A drone motor's rotor turns on this shaft at 38,000 rpm. We need 8,000 a year.

Datum: the outer face of the bearing nearest the propeller. Inward from it lie two bearings of 3 mm bore, from 0 to 3 and from 6.4 to 9.4 mm. Their inner rings are 4.3 mm across. Behind them an O-ring of 1 mm cord should preload both, squeezed by a fifth against a removable M2 washer. The rotor must come out without a press.

Outward lies the aluminium cap's hub, from 0.5 to 4.8 mm. Its bore is 2.00 mm and can't stand a press fit. The propeller sits on the hub's end, with a 1.5 mm hole 5 mm deep, and is screwed to the cap, so the shaft only centres it.

The propeller pushes inward with 7 N. A fast roll tilts the rotor with 0.11 N·m.

The journal must be hard and exact, so I use stainless steel 420: turned, hardened, then ground.

The journal is 2.99 mm, which slides through both 3 mm bearings by hand. A collar of 4 x 0.5 mm takes the 7 N on the bearing's inner ring and stays inside its 4.3 mm edge, so it can't rub on the shield.

Beyond the collar, a 1.98 mm seat leaves 0.02 mm in the hub for retaining compound and puts no hoop stress on it. The collar sets the cap square while the compound cures. The seat is also the thinnest loaded place: 0.11 N·m over 0.76 mm³ is about 145 MPa, which hardened steel carries easily. A 1.5 mm pin, standing 4 mm out of the hub, centres the propeller.

The inner end stops 10.2 mm from the datum, which leaves the O-ring 0.8 mm. An M2 thread there takes the screw that holds the washer.

The part in CadQuery (millimetres):

```python
"""Shaft. Z runs from the motor's mounting face toward the propeller; the datum, the outer bearing's outer face, lies at Z = 11 (TUBE_H)."""

import cadquery as cq

M2 = 2
M2_PITCH = 0.4
EDGE = 0.2
BEARING_BORE = 3
TUBE_H = 11
GLUE_GAP = 0.02
MOTOR_H = 15.8
SHAFT_PLAY = 0.01  # the ground journal slides through both inner rings, so that the bell goes in and comes off without a press
SHAFT_D, SHAFT_Z, SHAFT_THREAD = BEARING_BORE - SHAFT_PLAY, 0.8, 4
COLLAR_D, COLLAR_T, HUB_BORE = 4, 0.5, 2
HUB_Z, HUB_SEAT_D = TUBE_H + COLLAR_T, HUB_BORE - GLUE_GAP  # bonded, so that no hoop stress lies on the propeller's threads
PIN_D = 1.5
PIN_L = 4

seat, tip = HUB_SEAT_D / 2, MOTOR_H + PIN_L
shaft = (
    cq.Workplane("XZ")
    .polyline([
        (0, SHAFT_Z), (SHAFT_D / 2 - EDGE / 2, SHAFT_Z), (SHAFT_D / 2, SHAFT_Z + EDGE), (SHAFT_D / 2, TUBE_H),
        (COLLAR_D / 2, TUBE_H), (COLLAR_D / 2, HUB_Z), (seat, HUB_Z), (seat, MOTOR_H - 3 * EDGE),
        (PIN_D / 2, MOTOR_H - EDGE), (PIN_D / 2, tip - EDGE), (PIN_D / 2 - EDGE, tip), (0, tip),
    ])
    .close()
    .revolve(360, (0, 0, 0), (0, 1, 0))
)
foot = cq.Workplane("XY", origin=(0, 0, SHAFT_Z))
shaft = (
    shaft
    .cut(foot.circle(M2 / 2).extrude(SHAFT_THREAD + 1))
    .cut(foot.circle((M2 - M2_PITCH) / 2).extrude(SHAFT_THREAD + 2))
)

result = shaft
```
